A disinfection robot hangs each of its two wheel drives under its base plate by one of these, 40 a year. Measured from the axle at the gearbox's front face, the gearbox is 36 mm across and 43 long, with a 35.8 mm motor behind it; a bearing housing 56 mm across lies on that same face, with four M4 threads on a 47 mm circle at 45 degrees; and the base plate, which ends 6 mm behind the face, has its underside 27.5 mm above the axle, with M4 threads 13 and 29 mm behind the face, 24 mm to each side, and on one drive two M3 stud ends 28 mm behind it, 14.5 mm to each side. The wheel puts about 82 N on it 18 mm ahead of the face, the motor up to 3.5 N m; the drive must come off from below, stay 10 mm clear of a floor 42.5 mm under the axle, and put weight low in a tall robot that sees peroxide splashes.

Because the robot wants weight exactly here, I don't bend this from sheet. It is a solid steel block round the gearbox, 55 mm long and 58 wide, about 0.7 kg, milled from square bar and zinc plated. The faces for base plate and housing are cut in one set-up, so the axle comes out level.

The underside is round, at 29 mm radius, which leaves 13.5 mm to the floor. The bore is 36.4 mm, 0.2 clear all round, since the housing locates the gearbox. All eight screws are sunk to grip 35 mm. The upright ones sit in 8 mm slots open to the sides and are reached from below; the others enter from the back. Two shallow holes on top clear the stud ends, and both brackets have them, so one piece serves left and right.

The part in CadQuery (millimetres):

```python
"""Motor bracket. A block round the gearbox: about the axle, with its outer face on x = 0."""

import math
import cadquery as cq

SIDES = (1, -1)  # to both sides of a middle
CLEAR = {2: 2.4, 2.5: 2.9, 3: 3.4, 4: 4.5, 5: 5.5, 6: 6.6, 8: 8.4}  # clearance holes
LEAD_IN = 0.5  # chamfer on both ends of the bore
WHEEL_D = 85
AXLE_Y = 124
AXLE_Z = WHEEL_D / 2
GEAR_D = 36
MOTOR_X = 123  # from the robot's middle to the gearbox's face
HOUSING_PCD = 47
CHASSIS_Z = 70
BRACKET_L = 55
BRACKET_W = 58
BRACKET_BORE = GEAR_D + 0.4
BRACKET_GRIP, BRACKET_SINK_D, BRACKET_RELIEF_DEEP = 35, 8, 2  # all its screws are sunk: DIN 974 for M4
BRACKET_TOP = CHASSIS_Z - AXLE_Z  # above the axle; each drive hangs under the chassis by four screws
BRACKET_SCREWS = [(back, y) for back in (13, 29) for y in (-24, 24)]  # behind the gearbox's face, and beside the axle
STEP_UP_AT = (-66, AXLE_Y)
STEP_UP_HOLES = [(x * 29, y * 14.5) for x in SIDES for y in SIDES]
BRACKET_RELIEFS = [(MOTOR_X + STEP_UP_AT[0] + x, y) for x, y in STEP_UP_HOLES if x < 0]  # under the two stud ends, which belong to a voltage converter on the base plate


def circle_of(pcd, count=4, start=45):
    return [(pcd / 2 * math.cos(math.radians(start + 360 * k / count)), pcd / 2 * math.sin(math.radians(start + 360 * k / count))) for k in range(count)]


bracket = (
    cq.Workplane("YZ")
    .moveTo(-BRACKET_W / 2, 0)
    .threePointArc((0, -BRACKET_W / 2), (BRACKET_W / 2, 0))
    .lineTo(BRACKET_W / 2, BRACKET_TOP)
    .lineTo(-BRACKET_W / 2, BRACKET_TOP)
    .close()
    .moveTo(0, 0)
    .circle(BRACKET_BORE / 2)
    .extrude(-BRACKET_L)
    .edges(cq.selectors.RadiusNthSelector(0))
    .chamfer(LEAD_IN)
)
bracket = (
    bracket.faces("<X")
    .workplane(origin=(0, 0, 0))
    .pushPoints(circle_of(HOUSING_PCD))
    .cboreHole(CLEAR[4], BRACKET_SINK_D, BRACKET_L - BRACKET_GRIP)
)

# the upright screws' seats, open to the sides
seats = cq.Workplane("XY", origin=(0, 0, BRACKET_TOP - BRACKET_GRIP))
for back, y in BRACKET_SCREWS:
    seats = seats.moveTo(-back, math.copysign(BRACKET_W / 2, y)).slot2D(BRACKET_W - 2 * abs(y) + BRACKET_SINK_D, BRACKET_SINK_D, 90)
bracket = bracket.cut(seats.extrude(-BRACKET_W / 2))

top = cq.Workplane("XY", origin=(0, 0, BRACKET_TOP))
bracket = (
    bracket.copyWorkplane(top)
    .pushPoints([(-back, y) for back, y in BRACKET_SCREWS])
    .hole(CLEAR[4])
    .copyWorkplane(top)
    .pushPoints([(-back, y) for back, y in BRACKET_RELIEFS])
    .hole(CLEAR[4], BRACKET_RELIEF_DEEP)
)

result = bracket
```
